The upper run of a cable drag chain sags when its moving end is far out. It needs low stands to slide on, set 400 mm apart along the floor of a machine bed.

- Chain: 38 mm wide, with its underside 76 mm above the floor where it is held. It slides lengthwise over the stand in both directions, and sags between the stands.
- Weight of chain and leads: about 1 kg/m, so 4 N on each stand.
- Floor: aluminium, 6 mm thick, reached from below for M6 screws.
- Everything that moves above stays at least 76 mm over the floor.
- Dry, with foam crumbs. 240 a year.

With only 4 N to carry, height and a smooth top matter, not strength. A slice of 70 x 70 x 3 square tube has both as bought: it stands 70 high, leaves 6 mm under the moving parts, and needs no bending or welding.

The slice is 50 long and lies across the chain, so the 38 mm chain has 6 mm to spare on each side. The tube's outer corners, rounded to 6 mm, then face the chain's travel, and a dipping link rides up on them without catching. The tube is aluminium 6063, which is mostly stocked with sharp corners: the two upper ones are then milled to this radius before coating, which leaves 1.8 mm of wall there.

Two 9 mm holes in the bottom wall, 36 apart, take countersunk rivet nuts, which sit flush so that the rest stands flat. The screws come from below, and nothing sticks up into the chain's path. The sawn edges are tumbled round before coating.

The part in FreeCAD (millimetres):

```python
"""Chain rest. Carries the chain's upper run, whose longest free span, from the chain's bend to the first rest, is then about 730.
The origin is the middle of the tube: the floor lies at z = -35, and the chain runs along y."""

import FreeCAD as App
import Part
from FreeCAD import Vector

RIVET_NUT_D = 9
RIVET_NUT_HEAD = 10
REST = 70
REST_WALL = 3
REST_L = 50
REST_BOLT = 18
BOTH = (-1, 1)


def rounded_bar(w, h, length, radius):
    """A bar along x, centred on the origin, with its long edges rounded."""
    bar = Part.makeBox(length, w, h, Vector(-length / 2, -w / 2, -h / 2))
    long_edges = [e for e in bar.Edges if abs(e.CenterOfMass.x) < 0.001]
    return bar.makeFillet(radius, long_edges)


def tube(w, h, length, wall):
    outside = rounded_bar(w, h, length, 2 * wall)
    inside = rounded_bar(w - 2 * wall, h - 2 * wall, length, wall)
    return outside.cut(inside)


part = tube(REST, REST, REST_L, REST_WALL)
for i in BOTH:
    spot = Vector(0, i * REST_BOLT, -REST / 2)
    part = part.cut(Part.makeCylinder(RIVET_NUT_D / 2, REST_WALL, spot))
    part = part.cut(Part.makeCone(RIVET_NUT_HEAD / 2, RIVET_NUT_D / 2, (RIVET_NUT_HEAD - RIVET_NUT_D) / 2, spot))

result = part
Part.show(result)
```
